- Job: hold the lower left edges of three sheet covers on the base of a mobile bearing heater, and carry two cable-tie anchors.
- Datum: top of the base pan, at the covers' inner face, level with the core's middle. x runs inboard, y to the rear, z up.
- Covers: 1.5 mm sheet. M4 screws at z = 17 and y = -335, -210, -85, -35, 35, 85 and 130 mm reach 6.5 mm past the datum face.
- The covers have no side play. Their end corners, at y = -395 and 180, are welded stiff, so the sides must be free to give near them.
- Tie anchors: M4 screws at x = 18.5, y = -34.5 and -114.5, reaching 3.3 mm down. The 2.5 mm steel pan below must stay unpierced; the part is stitch-welded to it.
- Room: 27 mm inboard, 35 mm up beside the covers; from 12 mm inboard only 5 mm up, under cable clips.
- Load: someone leans on a cover with 400 N; at worst two screws take it, 200 N each.
- Dry workshop; 400 a year.

Screws come from the side and from above, so the part needs one upright face and one flat one. An angle of 25 × 25 × 4 mm in S235 gives both. It is sawn to length, drilled and tapped, with no bending.

The 4 mm wall holds 4 / 0.7 = 5.7 turns of an M4 thread, so the covers need no loose nuts inside. A screw that carries 200 N presses on the wall with 200 / (4 × 4) = 12.5 N/mm². The anchors' screws reach 3.3 mm and so end inside the flat leg, above the pan.

With 25 mm legs, the cover screws at 17 mm keep 8 mm of leg above their centres, and the anchor screws keep 6.5 mm beside theirs.

The length is 500 mm, from y = -357.5 to 142.5. That takes in all seven cover screws and stops 37.5 mm short of the covers' welded corners at both ends, so the sides can spring to fit.

CAD program (CadQuery, mm):

```python
"""Left side angle. Takes the screws of all three covers, and two tie anchors. Origin: on its heel, beside the core."""

import cadquery as cq

WIDTH = 420
FRONT_Y = -395
REAR_Y = 180
MIDDLE_Y = (FRONT_Y + REAR_Y) / 2
ANGLE_W, ANGLE_T, ANGLE_L = 25, 4, 500  # short of the covers' welded corners, so that their sides spring to fit
SHEET = 1.5
CONSOLE_SCREWS, POST_SCREWS, HOOD_SCREWS, SIDE_SCREW_H = (-335, -210, -85), (-35, 35), (85, 130), 17  # above the mains leads
COVER_SCREWS = CONSOLE_SCREWS + POST_SCREWS + HOOD_SCREWS
MAINS_X = -190
ANCHORS_Y = (-25, -105)
ANCHOR_SIZE = (9.5, 19, 6)
ANCHOR_IN, ANCHOR_SCREW = WIDTH / 2 - SHEET + MAINS_X, -ANCHOR_SIZE[1] / 2

angle = (
    cq.Workplane("XZ", origin=(0, MIDDLE_Y, 0))
    .polyline([
        (0, 0),
        (ANGLE_W, 0),
        (ANGLE_W, ANGLE_T),
        (ANGLE_T, ANGLE_T),
        (ANGLE_T, ANGLE_W),
        (0, ANGLE_W),
    ])
    .close()
    .extrude(ANGLE_L / 2, both=True)
)
cover_holes = (
    cq.Workplane("YZ")
    .pushPoints([(y, SIDE_SCREW_H) for y in COVER_SCREWS])
    .circle(4 / 2)  # M4
    .extrude(ANGLE_T)
)
anchor_holes = (
    cq.Workplane("XY")
    .pushPoints([(ANCHOR_IN, y + ANCHOR_SCREW) for y in ANCHORS_Y])
    .circle(4 / 2)  # M4
    .extrude(ANGLE_T)
)

result = angle.cut(cover_holes).cut(anchor_holes)
```
